Needed: 200,000 covers a year for the two-stage gear drive of a robot vacuum's floating brush roller; each also provides the right-hand pivot on which the whole roller module swings. From the roller's axis and the drive plate's outer face (mm ahead, mm up), the idler's 2 mm pin stands at (16.4, 9.2), the motor at (35, 15), the module's pivot at (36, -2.5) and the screws at (26.5, -10.1), (-19, 16.5) and (46.5, 2); the gears have tip radii of 12.8 mm on the roller and 15.7 mm on the idler and need 10.4 mm of depth, and the roller gear ends in a 3.5 mm stub that reaches 1.6 mm further. The pivot's seat, for a 4 mm pin, lies 13.7 to 16.1 mm out, the case must stay inside 13.7 mm, and a sill can push on the pivot with 30 N, amid dust and hair.

One moulding closes the gears and carries the pivot, so the material has to be stiff and wear well: glass-filled nylon. The walls are 1.5 mm and follow the gears closely; the end wall is 2 mm, because it steadies two shafts. The idler's pin enters a 2.02 mm seat 1.2 mm deep, and the roller gear's stub turns in a 3.7 mm hole. Open right through the end wall, that hole would let fine dust work its way to the gears through the 0.1 mm gap round the stub, and a blind one would leave only 0.4 mm of wall beyond the stub. So a 6 mm pad, 0.8 mm thick, closes the hole on the outside of the end wall; it reaches 13.2 mm out and so stays inside the 13.7 mm.

Without the pad, the case is 12.4 mm deep, which leaves 1.3 mm to the wall beside it. A 6.2 mm shoulder fills most of that gap, and from it a 4 mm trunnion, 2.6 mm long, reaches into the seat. With 30 N right at its tip, the root sees 30 × 2.6/(π × 4³/32) = 12 MPa, so no steel pin is needed.

A flange with ears takes the three screws. Everything draws along the shafts, so the mould parts on the flange and needs no slides. Inside corners at the end wall are rounded by 0.8 mm.

The model, in CadQuery:

```python
"""Roller gear case.

x runs outward along the shafts, -y is ahead and z is up. The roller's axis lies at y = -14.5, z = 20, and the drive plate's outer face at x = 76.6.
"""

from math import acos, atan2, cos, degrees, hypot, radians, sin, tan
import cadquery as cq

THIN = 1.6
DRAFT = 0.6
CLEAR = 2.5
LEAD_IN = 0.3
THIN_COVE = 0.8
ROLLER_PINION, IDLER_BIG = (0.6, 14, 0.3), (0.6, 51, -0.3)
IDLER_SMALL, ROLLER_GEAR = (0.8, 17, 0), (0.8, 30, 0)
GEAR_ROOM = 10.4
PIN_SEAT = 2.02
PIN_SHALLOW = 1.1
PIVOT = (-67, 17.5)
HOUSING = [(92.7, -62.5), (148, -62.5), (148, -22.5), (131.5, -22.5), (131.5, 36), (92.7, 36)]
ROLLER, ROLLER_MOTOR, FLOAT_PIVOT = (-14.5, 20), (-49.5, 35), (-50.5, PIVOT[1])
ROLLER_PLATE = (74.6, 76.6)
ROLLER_CASE = 89
ROLLER_POCKET = (90.3, -65.8, 16.6)
ROLLER_SCREWS, PLATE_SCREW = [(-41, 9.9), (4.5, 36.5)], (-61, 22)


def polar(r, angle, centre=(0, 0)):
    return centre[0] + r * cos(radians(angle)), centre[1] + r * sin(radians(angle))


def bearing_of(a, b):
    return degrees(atan2(b[1] - a[1], b[0] - a[0]))


def centres(a, b):
    return a[0] * (a[1] + b[1]) / 2


def tip_r(gear):
    return gear[0] * (gear[1] / 2 + 1 + gear[2])


def between(a, b, from_a, from_b, way):
    """The shaft that lies from_a from a and from_b from b."""
    span = hypot(b[0] - a[0], b[1] - a[1])
    return polar(from_a, bearing_of(a, b) + way * degrees(acos((from_a**2 + span**2 - from_b**2) / (2 * from_a * span))), a)


ROLLER_PAIRS = [(ROLLER_GEAR, IDLER_SMALL), (IDLER_BIG, ROLLER_PINION)]
IDLER = between(ROLLER, ROLLER_MOTOR, centres(*ROLLER_PAIRS[0]), centres(*ROLLER_PAIRS[1]), -1)


def across(x, point=(0, 0)):
    """Sketch in (y, z), heights along x."""
    return cq.Workplane("YZ", origin=(x, *point))


def belted(circles, x, grow=0):
    """The band round the circles (x, y, r), listed anticlockwise, at height x."""
    pairs = list(zip(circles, circles[1:] + circles[:1]))
    ways = [bearing_of(a, b) - degrees(acos((a[2] - b[2]) / hypot(b[0] - a[0], b[1] - a[1]))) for a, b in pairs]
    band = across(x).moveTo(*polar(circles[0][2] + grow, ways[-1], circles[0]))
    for k, (a, b) in enumerate(pairs):
        r, turn = a[2] + grow, (ways[k] - ways[k - 1]) % 360
        band = band.threePointArc(polar(r, ways[k - 1] + turn / 2, a), polar(r, ways[k], a))
        band = band.lineTo(*polar(b[2] + grow, ways[k], b))
    return band.close().val()


def drafted(belts, start, end, draft=DRAFT, grow=0):
    """The belts at their size at height start, drawn to height end and narrowing by the draft on the way."""
    shrink = (end - start) * tan(radians(draft))
    body = cq.Workplane("YZ")
    for circles in belts:
        wires = [belted(circles, start, grow), belted(circles, end, grow - shrink)]
        solid = cq.Workplane(obj=cq.Solid.makeLoft(wires, True))
        body = body.union(solid) if body.solids().size() else solid
    return body


def roller_case_plan():
    idler = (*IDLER, tip_r(IDLER_BIG) + 0.8 + THIN)
    train = [(*ROLLER, tip_r(ROLLER_GEAR) + 0.6 + THIN), idler, (*ROLLER_MOTOR, 13.2), idler]
    return [train, [(*FLOAT_PIVOT, 3.6), (FLOAT_PIVOT[0] + 7, FLOAT_PIVOT[1] + 11, 5)]]


def roller_flange():
    ears = [[(*point, 3), (*shaft, 9)] for point, shaft in zip(ROLLER_SCREWS + [PLATE_SCREW], (IDLER, ROLLER, ROLLER_MOTOR))]
    return roller_case_plan() + ears


rim = ROLLER_PLATE[1]
case = drafted(roller_flange(), rim, rim + THIN, 1)
case = case.union(drafted(roller_case_plan(), rim + THIN, ROLLER_CASE, 1, -0.1))

room = drafted(roller_case_plan(), rim, rim + GEAR_ROOM, grow=-THIN)
case = case.cut(room.faces(">X").edges().fillet(THIN_COVE))

# trunnion
shoulder = ROLLER_POCKET[0] - 0.3
case = case.union(across(ROLLER_CASE, FLOAT_PIVOT).circle(6.2 / 2).extrude(shoulder - ROLLER_CASE, taper=DRAFT))
case = case.union(across(shoulder, FLOAT_PIVOT).circle(4 / 2).extrude(HOUSING[0][0] - 0.1 - shoulder))

# closes the hole of the roller gear's stub against dust
case = case.union(across(ROLLER_CASE, ROLLER).circle(6 / 2).extrude(0.8, taper=DRAFT))

# seat of the idler's pin, with a chamfer at its mouth
case = case.cut(across(rim, IDLER).circle(PIN_SEAT / 2).extrude(GEAR_ROOM + PIN_SHALLOW + 0.1))
lead_in = cq.Solid.makeCone(
    PIN_SEAT / 2 + LEAD_IN, PIN_SEAT / 2 - 0.1, LEAD_IN + 0.1, cq.Vector(rim + GEAR_ROOM, *IDLER), cq.Vector(1, 0, 0)
)
case = case.cut(cq.Workplane(obj=lead_in))

case = case.cut(across(rim).pushPoints(ROLLER_SCREWS + [PLATE_SCREW]).circle(CLEAR / 2).extrude(ROLLER_CASE - rim))
case = case.cut(across(rim, ROLLER).circle(3.7 / 2).extrude(ROLLER_CASE - rim))

result = case
```
